Needed: the hollow motor shaft of a robot joint, 400 a year. It turns at up to 4,000 rpm and carries 2.9 Nm, or 3.2 from the brake. Positions run from its gear end.
- Gear input: a 50.02 bore takes the first 2 mm; four M4 screws on a 41 circle.
- Front bearing 50 × 65 × 7 at 6.3 to 13.3, with 320 N of thrust both ways; a loose spacer fills the space before it.
- Magnet ring, bore 51, at 20.1 to 47.1, bonded.
- Rear bearing 40 × 52 × 7 at 52.1 to 59.1.
- Brake hub, bore 39.06 with two flats 37.66 apart, at 61.6 to 75.6.
- Position ring, bore 38.99, pressed on from the rear until it stops on the shaft's end at 82.3.
- Inside: a slow cable tube 22 across; a seal 22 × 32 × 5 at the gear end; a bearing 20 × 32 × 7 at 70.3 to 77.3, whose outer ring turns under load.

Fits decide this shaft, not strength. At the brake flats the wall is 2.8, and 3.2 Nm gives under 1 MPa. I turn it from 42CrMo4, which takes ground seats and M4 threads 10 deep.

The diameters step down toward the rear, so rear bearing, brake hub and position ring all slide on from that end. A 54 collar separates the front bearing from the magnets and stops both. The magnet seat is 50.94, which leaves 0.03 all round for adhesive. A 43 shoulder stops the rear bearing.

The bearing seats are 50.01 and 40.01, a light press for rings that turn with the shaft. The inner bearing's outer ring also turns under its load and would creep if loose, so its bore is 31.99. All these seats are ground in one holding.

The 29 bore clears the cable tube by 3.5. Two flats 37.6 apart run from 61.6 to the end and drive the brake hub.

CAD program (CadQuery, mm):

```python
"""Large rotor shaft."""

import math
import cadquery as cq

BOND = 0.06
SEAT = 0.01
EDGE = 0.3
PITCH = {3: 0.5, 4: 0.7, 5: 0.8, 6: 1, 8: 1.25}
BALL_W = 7
CARRIER_WALL = 9.5
COVER_SPIGOT = 3.8
CAM_RECESS = 2
CAM_SETBACK = 0.3
RETAINER_L = 2.3
SHIM_T = 1
FLAT_DEPTH = 0.7
CODE_L = 4
CODE_INNER_L = 8
CODE_GAP = 0.4
CHIP_H = 0.9
STEADY_FLOAT = 1  # the end room on each side of the inner ring of the cable tube's bearing
STANDOFF_L = 6
READER_LIFT = SHIM_T + STANDOFF_L

# The sizes of one joint
hub_t, inner_w = 12, 22.5
cam = (4, 41, 4, 20)
cup_l, spline_w, cover_t = 23.8, 14, 9.5
front, rear = (50, 65, BALL_W), (40, 52, BALL_W)
shaft_bore, tube_seal, steady = 29, (32, 5), (20, 32, BALL_W)
stack, winding, magnet_bore, brake_l = 23, 5.5, 51, 19

# The depth of each face
cup_z = hub_t + inner_w
spline_z = cup_z + cup_l
cover_z = spline_z + spline_w
carrier_z = cover_z + cover_t
front_z = carrier_z + COVER_SPIGOT - RETAINER_L - BALL_W
stack_z = carrier_z + COVER_SPIGOT + 1 + winding
rear_z = stack_z + stack + winding + 1.5
brake_z = rear_z + CARRIER_WALL
back_z = brake_z + brake_l
reader_z = back_z + READER_LIFT
code_z = reader_z - CHIP_H - CODE_GAP
tail_z, tail_d = code_z - CODE_L, rear[0] - 1
steady_z = code_z - CODE_INNER_L - STEADY_FLOAT - steady[2]
shaft_z = cover_z - CAM_SETBACK - CAM_RECESS


def contour(steps, way):
    """(radius, z) along the outside (way 1) or the bore (-1), with each standing edge chamfered."""
    z0, points = 0, []
    for k, (d, z1) in enumerate(steps):
        rise = [way * (d - steps[n][0]) / 2 if 0 <= n < len(steps) else 9 for n in (k - 1, k + 1)]
        a, b = (min(EDGE, v) if v > 0 else 0 for v in rise)
        points += [(d / 2 - way * a, z0), (d / 2, z0 + a), (d / 2, z1 - b), (d / 2 - way * b, z1)]
        z0 = z1
    return [p for p, q in zip(points, [(-1, 0)] + points) if math.dist(p, q) > 1e-6]


# A stepped round piece: (diameter, z where it ends) outside and inside
outer = [
    (front[0] + SEAT, front_z + BALL_W - shaft_z),
    (front[0] + 4, stack_z - 2 - shaft_z),
    (magnet_bore - BOND, stack_z + stack + 2 - shaft_z),
    (rear[0] + 3, rear_z - shaft_z),
    (rear[0] + SEAT, rear_z + BALL_W + 1 - shaft_z),
    (tail_d + SEAT, tail_z - shaft_z),
]
inner = [
    (tube_seal[0], tube_seal[1] + 0.5),
    (shaft_bore, steady_z - shaft_z),
    (steady[1] - SEAT, tail_z - shaft_z),
]
shaft = (
    cq.Workplane("XZ")
    .polyline(contour(outer, 1) + contour(inner, -1)[::-1])
    .close()
    .revolve(360, (0, 0, 0), (0, 1, 0))
)

# Across the flats that drive the brake's disc, and where they begin
across, start = tail_d - 2 * FLAT_DEPTH, brake_z - shaft_z
flats = (
    cq.Workplane("XY", origin=(0, 0, start))
    .pushPoints([(across / 2 + 2, 0), (-across / 2 - 2, 0)])
    .rect(4, rear[0])
    .extrude(tail_z - shaft_z)
)
shaft = shaft.cut(flats)

# wave generator threads
d, pcd, count = cam[:3]
depth = 2.5 * d
threads = cq.Workplane("XY").polarArray(pcd / 2, 0, 360, count).circle(d / 2).extrude(depth)
cores = (
    cq.Workplane("XY")
    .polarArray(pcd / 2, 0, 360, count)
    .circle((d - PITCH[d]) / 2)
    .extrude(depth + 1.6 * PITCH[d])
)
shaft = shaft.cut(threads).cut(cores)

result = shaft
```
